After a run, a pipetting head must drop its 96 used tips. This part pushes them off their nozzles. Datum: centre of the cylinder block's underside, against which it rests; z up.
- Nozzles: 12 x 8 at 9 mm. Collar 7.4 mm down to z = -2.5, body 5.8 mm below that, end at z = -20.
- Tips: 7 mm outside at the top, which lies at z = -14. Each is held at about 7 N by an O-ring 1.5 mm inside its mouth.
- No more than 32 tips may start to move at once.
- Four 4 mm rods with M3 studs, 5.2 mm long, meet it at (±27, ±18). They push it down 13 mm with at most 610 N and draw it back. The studs mustn't stand out below.
- The block above measures 112 x 76 mm.
- Wiped with 70% ethanol.
- 200 a year are needed.

All 96 tips together would resist with 96 x 7 = 672 N. The underside therefore has three levels, 1 mm apart: the plate is 7 mm thick in the middle, 6 mm beyond x = ±18 and 5 mm beyond ±36. Each level covers four columns, so 32 tips start at a time. Each is off its O-ring after about 1.5 mm, so at most 64 resist together, with 448 N.

The outermost tips are met last, after 9 mm of travel. The remaining 4 mm still carries them well past the O-ring, which sits only 1.5 mm inside.

The holes are 6.2 mm. They clear the 5.8 mm nozzle by 0.2 mm all round and catch the 7 mm rim of the tip. Counterbores of 7.7 x 2.8 mm swallow the nozzle collars, so the plate can lie flat against the block.

The rods screw into M3 threads where the plate is 6 mm thick, so their studs end 0.8 mm inside it.

Milled from aluminium 6061-T6 to the block's outline, 112 x 76 mm, and black anodised.

CAD program (FreeCAD, mm):

```python
"""Stripper plate."""

import FreeCAD as App
import Part
from FreeCAD import Vector

UP = Vector(0, 0, 1)
WELL = 9
CHANNELS = [(WELL * (i - 5.5), WELL * (j - 3.5)) for j in range(8) for i in range(12)]
HEAD = (112, 76)
HEAD_R = 7
STRIPPER_T = 7
STRIPPER_STEP = 1
NOZZLE_D = 5.8
COLLAR_D = 7.4
COLLAR_H = 2.5
RODS = [(x * WELL, y * WELL) for x in (-3, 3) for y in (-2, 2)]
ROD_M = 3


def level(spots, z):
    return [Vector(x, y, z) for x, y in spots]


def both(x):
    return -x, x


def block(x, y, z):
    return Part.makeBox(x[1] - x[0], y[1] - y[0], z[1] - z[0], Vector(x[0], y[0], z[0]))


def drill(shape, spots, way, d, depth):
    """Holes that open toward way."""
    return shape.cut([Part.makeCylinder(d / 2, depth, spot, -way) for spot in spots])


plate = block(both(HEAD[0] / 2), both(HEAD[1] / 2), (-STRIPPER_T, 0))
corners = [e for e in plate.Edges if e.BoundBox.ZLength > STRIPPER_T / 2]
plate = plate.makeFillet(HEAD_R, corners)
plate = drill(plate, level(CHANNELS, 0), UP, NOZZLE_D + 2 * 0.2, STRIPPER_T)
plate = drill(plate, level(RODS, 0), UP, ROD_M, STRIPPER_T)
plate = drill(plate, level(CHANNELS, 0), UP, COLLAR_D + 0.3, COLLAR_H + 0.3)
for k in (1, 2):  # three levels start the tips 32 at a time
    for x in ((2 * k * WELL, HEAD[0]), (-HEAD[0], -2 * k * WELL)):
        plate = plate.cut(block(x, both(HEAD[1]), (-STRIPPER_T, k * STRIPPER_STEP - STRIPPER_T)))

result = plate.removeSplitter()
Part.show(result)
```
